Three motor leads, each 2 mm thick and laid side by side at 2.2 mm pitch, run along the flat top of a drone's 14 mm wide front arm and need protection from knocks and from flapping in the propeller's wind. Measured along the arm from the motor's axis, the motor's spinning rim ends at 16.6 mm, the leads come down onto the arm at about 20 mm, and the body's plate begins at 135.5 mm. The arm may not be drilled for it, a repairer must be able to take it off, and with one on each front arm we use 4,000 a year.

The leads run straight, so one constant section does the job: a PVC channel, extruded and sawn to 96 mm. Three leads at 2.2 mm pitch are 6.4 mm wide. The channel is 7.4 mm wide and 3 mm high inside, which leaves 0.5 mm at each side.

With 1 mm walls it measures 9.4 × 4 mm outside, well within the 14 mm arm. The upper corners are rounded to 3 mm outside and 2 mm inside, which keeps the wall even and still clears the outer leads.

The underside is open, so the cover drops over leads that are already soldered. Its two 1 mm edges stand on the arm and are held with adhesive, so there are no holes and it can be peeled off. The length leaves about 20 mm of the free run for the leads to come down at the motor and rise at the plate.

The model, in OpenSCAD:

```openscad
// Front lead cover. It stands on the arm's top at z = 0 and runs from its motor end at x = 0, 28 mm from the motor's axis, toward the body at -x.

$fn = 96;

COVER_W = 9.4;
COVER_H = 4;
COVER_R = 3;
COVER_WALL = 1;
FRONT_COVER = 96;

// A rectangle with rounded corners, its top at y = h and its lower corners wholly below y = 0.
module outline(w, h, r) {
    offset(r = r) offset(delta = -r)
        translate([-w / 2, -r]) square([w, h + r]);
}

module cover_section() {
    intersection() {
        difference() {
            outline(COVER_W, COVER_H, COVER_R);
            outline(COVER_W - 2 * COVER_WALL, COVER_H - COVER_WALL, COVER_R - COVER_WALL);
        }
        translate([-COVER_W, 0]) square([2 * COVER_W, 2 * COVER_H]);
    }
}

length = FRONT_COVER;

translate([-length, 0, 0])
    rotate([90, 0, 90])
        linear_extrude(height = length)
            cover_section();
```
